Fourteen magnets turn round the stator of a drone motor, and this ring holds them and closes their magnetic path. The magnets are 5.5 mm wide and 15 mm long, stand from 6.5 to 21.5 mm above the motor's mounting face, and are bonded inside the ring on a circle of 33.8 mm. Each gives about 1.1 T averaged over its face, by estimate. The ring is carried at its top by a 33.86 mm aluminium spigot, 3 mm long and bored to 32 mm, under a 37 mm shoulder at 23 mm; the spigot's lowest 1.5 mm is notched to let the magnets in. Motor leads pass below it, up to 4 mm above the mounting face. It spins at up to 14,000 rpm outdoors, and its weight matters. 8,000 are made a year.

The ring has to carry flux, which rules out aluminium; mild steel does it cheaply. Half of each magnet's flux turns each way through the wall. With a 1.6 mm wall and 17.5 mm of height, that is 1.1 x 2.75 x 15/(1.6 x 17.5) = 1.6 T, short of saturation. A 1.2 mm wall would need 2.2 T, which this steel won't carry.

Strength is no concern: at 14,000 rpm the magnets add only about 2 MPa of hoop stress, and the ring's own mass 5 MPa. The press adds most. On a rigid spigot it would be 0.06/33.8 x 200,000 = 355 MPa, and the steel yields at 235 MPa. The aluminium gives, so the ring gets less, but I can't count on the spigot's thin wall alone, since the shoulder backs it. Even on a rigid spigot the ring would stretch by only 0.06/33.8 = 0.18%, and the two diameters set that limit. Mild steel takes over 10% before it breaks, so at worst the ring's top yields slightly and still grips.

I turn it from tube and bore it in the same chucking, so that the wall is even and the rotor stays near balance. The 33.8 mm bore is a 0.06 mm press on the spigot, with a 0.2 mm lead to start it. The outside is 37 mm, flush with the shoulder. The lower edge is at 5.5 mm, 1 mm past the magnets and clear of the leads. Paint keeps rust off the outside; the bore stays bare for press and glue.

The model, in build123d:

```python
"""Flux ring."""

from build123d import *

BELL_D = 37
RING_BORE = 33.8
RING_Z = 5.5
RING_TOP = 23
RING_LEAD = 0.2
EDGE = 0.3


def turned(profile):
    """A body of revolution about z from (radius, z) corners."""
    with BuildPart(mode=Mode.PRIVATE) as body:
        with BuildSketch(Plane.XZ):
            with BuildLine():
                Polyline(profile, close=True)
            make_face()
        revolve(axis=Axis.Z)
    return body.part


inner, outer = RING_BORE / 2, BELL_D / 2
with BuildPart() as ring:
    add(turned([(inner, RING_Z), (outer, RING_Z), (outer, RING_TOP - EDGE), (outer - EDGE, RING_TOP), (inner + RING_LEAD, RING_TOP), (inner, RING_TOP - RING_LEAD)]))

result = ring.part
```
